The side arm of a camera head is a channel, open underneath, that must be closed. Datum: x sideways and y back from the pan axis.

- The channel has 8 mm side walls, a 7 mm roof and a height of 53 mm. One leg runs along y between x 156 and 216. At y 135 its outer edge turns 41° inward into a leg 44 mm wide. The bend is rounded, with a radius of 25 mm outside and 40 mm inside.
- Shelves of the neighbouring parts, 29 mm thick, lie against the same underside. They end at y 12 and at x 90.
- The arm is twisted by 90 N m and must be as stiff as possible; the cover shares in this.
- Leads are drawn through afterwards, so it need not open again.
- Water must not collect inside.
- 30 a year.

This is a structural wall first and a lid second. Open, the channel has a torsion constant near 22,000 mm⁴ in its narrow leg; closed by a 4 mm plate, it has about 500,000. That gain exists only if the joint cannot slip, so the plate is bonded with epoxy and screwed.

In the 44 mm leg, 90 N m makes a shear flow of 90,000/(2 x 36 x 51.5) = 24 N/mm. The 4 mm plate sees 6 MPa, and the bond on the 8 mm walls sees 3 MPa.

A flat shape like this is laser cut from 6061-T6 sheet. The outline follows the channel's outer edges and stops 0.5 mm short of both shelves. Eleven 3.4 mm holes for M3 screws lie 5 mm inside the edge, over the walls; they press the joint together while the epoxy sets. A 4 mm drain hole sits near the bend, at x 186, y 120.

The model, in CadQuery:

```python
"""Side arm cover. The fourth wall of the side arm's box, with its drain."""

import math
import cadquery as cq

TILT_Y = -84  # the head's tilt axis, ahead of the pan axis
CLEAR = {2.5: 2.9, 3: 3.4, 4: 4.5, 5: 5.5, 6: 6.6}
TILT_HALF_Y = 46
SHELF_L = 50
HUB_SHELF_X = 90
SIDE_X = 216
SIDE_W = 60
SIDE_CORNER_Y = 135
SIDE_ANGLE = 41
SIDE_SLANT_W = 44
SIDE_COVER_T = 4
SIDE_SCREW_IN = 5
SIDE_DRAIN = (186, 120)
SIDE_DRAIN_D = 4


def polar(r, angle):
    return r * math.cos(math.radians(angle)), r * math.sin(math.radians(angle))


ROOT_Y = TILT_Y + TILT_HALF_Y


def slant(inset, x=None, y=None):
    """A point of the side arm's slanted leg, so far inside its outer face, at the given x or y."""
    c, s = polar(1, SIDE_ANGLE)
    reach = SIDE_X * c + SIDE_CORNER_Y * s - inset
    return (x, (reach - x * c) / s) if y is None else ((reach - y * s) / c, y)


SIDE_COVER_SCREWS = [
    *((x, y) for x in (SIDE_X - SIDE_SCREW_IN, SIDE_X - SIDE_W + SIDE_SCREW_IN) for y in (32, 76, 120)),
    *(slant(SIDE_SCREW_IN, y=y) for y in (160, 205, 250)),
    *(slant(SIDE_SLANT_W - SIDE_SCREW_IN, y=y) for y in (165, 205)),
]

start, stop, inner = ROOT_Y + SHELF_L + 0.5, HUB_SHELF_X + 0.5, SIDE_X - SIDE_W
outer_corner = (SIDE_X, SIDE_CORNER_Y)
inner_corner = slant(SIDE_SLANT_W, x=inner)

cover = (
    cq.Workplane("XY")
    .polyline([
        (SIDE_X, start),
        outer_corner,
        slant(0, x=stop + 6),
        (stop, slant(0, x=stop + 6)[1]),
        slant(SIDE_SLANT_W, x=stop),
        inner_corner,
        (inner, start),
    ])
    .close()
    .extrude(SIDE_COVER_T)
    .edges(cq.selectors.NearestToPointSelector((*outer_corner, SIDE_COVER_T / 2)))
    .fillet(25)
    .edges(cq.selectors.NearestToPointSelector((*inner_corner, SIDE_COVER_T / 2)))
    .fillet(40)
)
cover = (
    cover.faces(">Z").workplane(origin=(0, 0, 0))
    .pushPoints(SIDE_COVER_SCREWS)
    .hole(CLEAR[3])
)
cover = (
    cover.faces(">Z").workplane(origin=(0, 0, 0))
    .pushPoints([SIDE_DRAIN])
    .hole(SIDE_DRAIN_D)
)

result = cover
```
